- Carries one rod of a bottle guide rail beside a conveyor. Datum: the beam's vertical face, at the height of the rod's axis.
- Rod: 12 mm diameter, square to the face. It slides to set the rail and is clamped by a bought hand knob with an M6 × 20 stud. The stud bears on a flat 4.5 mm above the rod's axis.
- Beam: two M5 threads, one 99 mm below the datum and 6 mm to one side, the other 144 mm below and 6 mm to the other side.
- Fully open, the rail reaches 30 mm out from the face. Wide bottles overhang the beam there, so this space stays free down to the chain's top, 55 mm below the datum.
- The rod must also be settable up to 19 mm lower.
- Load: 20 N outward at the rod.
- 2,000 a year.

The space over the beam's edge must stay free, so the bracket goes round it. A 17 mm thick leg lies on the beam, steps outward 57 mm below the rod, and rises as a column 32 to 55 mm from the face. That clears the open rail by 2 mm.

It is milled from 25 mm plate of 6061 aluminium, as one profile with 4.5 mm radii in the inner corners.

The neck under the column is 10 mm deep at its thinnest: 20 N × 62 mm / (25 × 10² / 6) = 3.0 MPa.

The slots in the leg are 28 mm long and 5.5 mm wide. The screws sit 8 mm below their middles, which leaves 19 mm of drop. There are four slots; two take screws.

The 12.2 mm rod bore is 23 mm long. An M6 hole meets it from the top face, 22 mm above the axis. The knob's underside then stops 2.5 mm above the bracket, so the stud clamps first.

The model, in build123d:

```python
"""Rail bracket. Origin on the beam's face at the height of the rod."""

from build123d import *

DOWN = (0, 0, -1)
REAR = (0, 1, 0)
BASE = (Align.CENTER, Align.CENTER, Align.MIN)
CLEAR = {3: 3.4, 4: 4.5, 5: 5.5, 6: 6.6, 8: 9, 12: 13, 16: 17}
LINE_Z = 850
GUIDE_Z = 905
ROD_D = 12
BRACKET_W, BRACKET_LEG, BRACKET_IN, BRACKET_OUT, BRACKET_TOP, BRACKET_FOOT = 25, 17, 32, 55, 22, -163
BRACKET_SLOTS = [(x, z) for x in (-6, 6) for z in (-91, -136)]
KNOB_Y = (BRACKET_IN + BRACKET_OUT) / 2


def axes(points, way):
    return Locations(*[Plane(p, z_dir=way) for p in points])


def bore(points, way, d, depth, lead_in=0):
    """Flat-bottomed or through holes that start at the points."""
    with axes(points, way):
        Cylinder(d / 2, depth, align=BASE, mode=Mode.SUBTRACT)
        if lead_in:
            Cone(d / 2 + lead_in, d / 2, lead_in, align=BASE, mode=Mode.SUBTRACT)


step, under = LINE_Z - 2 - GUIDE_Z, LINE_Z - 4 - GUIDE_Z
inside = [(-BRACKET_IN, step), (-BRACKET_LEG, under - 12)]
with BuildPart() as part:
    with BuildSketch(Plane.YZ) as side:
        Polygon((0, BRACKET_FOOT), (0, step), inside[0], (-BRACKET_IN, BRACKET_TOP), (-BRACKET_OUT, BRACKET_TOP), (-BRACKET_OUT, under), inside[1], (-BRACKET_LEG, BRACKET_FOOT), align=None)
        fillet([side.vertices().sort_by_distance(p)[0] for p in inside], 4.5)
    extrude(amount=BRACKET_W / 2, both=True)
    with BuildSketch(Plane.XZ):
        with Locations(*BRACKET_SLOTS):
            SlotOverall(28, CLEAR[5], rotation=90)
    extrude(amount=BRACKET_LEG, mode=Mode.SUBTRACT)
    bore([(0, -BRACKET_OUT, 0)], REAR, ROD_D + 0.2, BRACKET_OUT - BRACKET_IN)
    bore([(0, -KNOB_Y, BRACKET_TOP)], DOWN, 6, BRACKET_TOP)

result = part.part
```
